Two of these hold an electrical box on busbar trunking, one on each side; that makes 20,000 a year. Pushing the box on must engage them, and a hand must free each with under 40 N.

Take the box's side wall as the datum plane, with the origin midway between two holes 26 apart. The holes are 7.1 wide outside, 6.8 inside, through 4.5 mm of wall, and each has a seat for an O-ring of 1.5 mm cord. Screws and washers can be put in from inside the box. The wall ends 38 mm behind the holes.

The trunking's edge is 7.5 thick. Its back face lies 48.6 behind the holes, and its outer side 1.9 inside the datum plane. There is 20 mm of free space outside the edge and 5 mm inward behind it.

Each clamp holds a 100 N pull off the trunking, and 30 N from a seal for good. Indoors, up to 40 °C.

A strap that bends at every fitting wants a tough plastic, so this is PC-ABS, injection moulded without slides. The strap is 48 x 3 mm and stands 1.2 mm off the wall, free to bend from a root 11 mm behind the holes.

Its square tooth begins at 49 mm and reaches 4.5 mm inward, which laps the edge by 2.6 mm. The ramp behind it spreads the strap as the box is pushed on, and is cored out between ribs. The end flares out 25° for the fingers. With two low ribs on its back (I ≈ 145 mm⁴), it lets go at about 22 N, before friction, and 20 MPa.

With both loads on it, 130 N, the tooth would lift 1.7 mm with no friction at all, which leaves 0.9 mm of lap. A flat land on the tooth lets a lifted clamp rest on the edge while the other side is freed.

Two 6.5 mm spigots carry the load into the wall and take 3 mm screws from inside. Nothing stops the strap outward: about 60 N at its end brings the root to yield.

CAD program (FreeCAD, mm):

```python
"""Side clamp. A snap strap. Once lifted, its tooth rests by its land on the trunking's edge, so the clamps are freed one after the other."""

import FreeCAD as App
import Part
from FreeCAD import Vector
from math import radians, tan

DRAFT = 1
FINE_DRAFT = 0.5
CLAMP_W = 48
STRAP_T = 3
HEEL = 1.2
CLAMP_NOSE, CLAMP_BEVEL, CLAMP_KNEE, CLAMP_END, CLAMP_FLARE = -12, -2, 69, 77, 25
CLAMP_ROOT, ROOT_TAPER = 11, 5.5  # the pad thins gently into the strap
RIB_FROM, RIB_TO, RIB_Y, RIB_W, RIB_H = 14, 48, 17.5, 4, 1.5
TOOTH_AT = 49
TOOTH_H = 4.5
TOOTH_LAND = 6
TOOTH_RIB = 2
SPIGOT_D = 6.5
SPIGOT_YS = (-13, 13)
CLAMP_PAD = 4.5
STRAP_TOP = HEEL + STRAP_T
FLARE_RISE = (CLAMP_END - CLAMP_KNEE) * tan(radians(CLAMP_FLARE))


def rounded(w, h, r, z):
    """Outline of a rounded rectangle, w x h, centred on the z axis."""
    x, y = w / 2 - r, h / 2 - r
    centres = [(x, y), (-x, y), (-x, -y), (x, -y)]
    arcs = [Part.makeCircle(r, Vector(cx, cy, z), Vector(0, 0, 1), 90 * k, 90 * (k + 1)) for k, (cx, cy) in enumerate(centres)]
    edges = []
    for k, arc in enumerate(arcs):
        following = arcs[(k + 1) % 4]
        edges += [arc, Part.makeLine(arc.Vertexes[-1].Point, following.Vertexes[0].Point)]
    return Part.Wire(edges)


def block(w, h, r, z0, z1, at=((0, 0),), draft=DRAFT, edge=0):
    """Rounded blocks, w x h at z0, that narrow by their draft toward z1, where the edge may be rounded."""
    inset = (z1 - z0) * tan(radians(draft))
    part = Part.makeLoft([rounded(w, h, r, z0), rounded(w - 2 * inset, h - 2 * inset, r - inset, z1)], True, True)
    if edge:
        part = part.makeFillet(edge, [e for e in part.Edges if e.CenterOfMass.z > z1 - 0.01])
    return [part.translated(Vector(x, y, 0)) for x, y in at]


def post(d, z0, z1, at=((0, 0),), draft=FINE_DRAFT):
    height = abs(z1 - z0)
    tip = d / 2 - height * tan(radians(draft))
    return [Part.makeCone(d / 2, tip, height, Vector(x, y, z0), Vector(0, 0, z1 - z0)) for x, y in at]


CLAMP_BACK = [(CLAMP_END, STRAP_TOP + FLARE_RISE), (CLAMP_KNEE, STRAP_TOP), (CLAMP_BEVEL, STRAP_TOP), (CLAMP_NOSE, 1.2)]

spigots = [(0, y) for y in SPIGOT_YS]
profile = [(CLAMP_NOSE + 0.1, 0), (CLAMP_ROOT - ROOT_TAPER, 0), (CLAMP_ROOT, HEEL), (TOOTH_AT, HEEL), (TOOTH_AT + 0.05, -TOOTH_H),
           (TOOTH_AT + TOOTH_LAND, -TOOTH_H), (CLAMP_KNEE, HEEL), (CLAMP_END - 0.1, HEEL + FLARE_RISE), *CLAMP_BACK]
points = [Vector(x, -CLAMP_W, z) for x, z in profile]
clamp = Part.Face(Part.makePolygon(points + points[:1])).extrude(Vector(0, 2 * CLAMP_W, 0))

# the strap's sides draw in downward from its full width at the top of the flare
low, high = -TOOTH_H - 1, STRAP_TOP + FLARE_RISE + 1
y_low, y_high = [CLAMP_W / 2 + (z - STRAP_TOP - FLARE_RISE) * tan(radians(FINE_DRAFT)) for z in (low, high)]
points = [Vector(-CLAMP_END, y, z) for y, z in ((-y_low, low), (y_low, low), (y_high, high), (-y_high, high))]
clamp = clamp.common(Part.Face(Part.makePolygon(points + points[:1])).extrude(Vector(3 * CLAMP_END, 0, 0)))

hollow, pitch = CLAMP_KNEE - TOOTH_AT - 2.5, (CLAMP_W - TOOTH_RIB) / 4  # the ramp is cored out between ribs
clamp = clamp.cut(block(hollow, pitch - TOOTH_RIB, 1, -TOOTH_H, HEEL, [(CLAMP_KNEE - hollow / 2, (k - 1.5) * pitch) for k in range(4)]))
ribs = block(RIB_TO - RIB_FROM, RIB_W, 1.9, STRAP_TOP, STRAP_TOP + RIB_H, [((RIB_FROM + RIB_TO) / 2, y) for y in (-RIB_Y, RIB_Y)], draft=10, edge=1.3)
clamp = clamp.multiFuse(ribs + post(SPIGOT_D, 0, 0.2 - CLAMP_PAD, spigots)).removeSplitter()
clamp = clamp.cut(post(2.45, 0.2 - CLAMP_PAD, STRAP_TOP - 1, spigots))

result = clamp.removeSplitter()
Part.show(result)
```
